A camera head nods on a motor-driven shaft between the two plates of a mast. This block fixes the head to the shaft. Any play here would shake the picture.

All sizes are from the shaft's axis, with the head level.

- Shaft: 12 diameter, with a flat on its underside 4.5 below the axis.
- Mast plates: inner faces 45 apart, the block between them.
- The head's 10 mm carrier bar rests 29 above the axis. Four M5 screws come down through it, 28 apart along the shaft and 24 across.
- A steel cap, 42 × 40 and 8 thick, bears on the flat from below. It is drawn up by two M6 screws, 12 ahead of the axis and 12 behind.
- Torque: 20 Nm at the peak, in both directions.
- The head must come off with hand tools.
- Outdoors; 10 a year.

To hold without play, the cap must press on the flat and never on the block. The block therefore ends 4 below the axis, and the cap, resting on the flat at 4.5, stands 0.5 off it. This opens the 12 mm bore along its underside, so it is reamed first and the underside milled away afterwards. Reaming an open bore would let the tool wander.

To turn the shaft, 20 Nm would have to lift the cap at the flat's edge, 4 mm off centre. That takes 5 kN, and two M6 screws clamp with about 18.

The block is 6061, 42 long between the plates with 1.5 to spare at each end, and 40 wide. The M6 threads are 13 deep, since aluminium needs the length, and leave 3 mm of wall beside the bore. Four M5 threads, 12 deep, take the head on top.

The part in CadQuery (millimetres):

```python
"""Tilt block. Its bore is open below, where the cap presses on the shaft's flat; the cradle and its bar are screwed on top"""

import cadquery as cq

SIDES = (1, -1)
CRADLE_Z = 39
TILT_SHAFT_D = 12
TILT_FLAT = 4.5
TILT_CAP_SCREWS = [(0, 12), (0, -12)]
TILT_BLOCK, TILT_BLOCK_DOWN, TILT_BLOCK_SCREWS = (42, 40), TILT_FLAT - 0.5, (28, 24)
CRADLE_BAR_T = 10
TILT_BLOCK_TOP = CRADLE_Z - CRADLE_BAR_T
PITCH = {3: 0.5, 4: 0.7, 5: 0.8, 6: 1, 8: 1.25, 10: 1.5, 12: 1.75, 16: 2}
DOWN = (0, 0, -1)
RIGHT = (1, 0, 0)


def tap_drill(d, depth):
    """Diameter and depth of the drill for a blind thread."""
    return round(d - PITCH[d] + 0.01, 1), depth + 3 * PITCH[d]


def tapped(points, d, depth, plane):
    """Blind threads under the plane, with the drill's run-on and point."""
    core, deep = tap_drill(d, depth)
    section = [(0, 0), (d / 2, 0), (d / 2, -depth), (core / 2, -depth), (core / 2, -deep), (0, -deep - 0.3 * core)]
    hole = cq.Workplane("XZ").polyline(section).close().revolve(360, (0, 0, 0), (0, 1, 0)).val()
    return cq.Workplane(plane).pushPoints(points).eachpoint(lambda loc: hole.moved(loc), useLocalCoordinates=True)


block = (
    cq.Workplane("XY", origin=(0, 0, -TILT_BLOCK_DOWN))
    .box(*TILT_BLOCK, TILT_BLOCK_TOP + TILT_BLOCK_DOWN, centered=(True, True, False))
)
shaft_bore = cq.Workplane("YZ").circle(TILT_SHAFT_D / 2).extrude(TILT_BLOCK[0], both=True)
cap_screws = tapped(TILT_CAP_SCREWS, 6, 13, cq.Plane((0, 0, -TILT_BLOCK_DOWN), RIGHT, DOWN))
block_screws = tapped(
    [(a * TILT_BLOCK_SCREWS[0] / 2, b * TILT_BLOCK_SCREWS[1] / 2) for a in SIDES for b in SIDES],
    5, 12, cq.Plane((0, 0, TILT_BLOCK_TOP)),
)

result = block.cut(shaft_bore).cut(cap_screws).cut(block_screws)
```
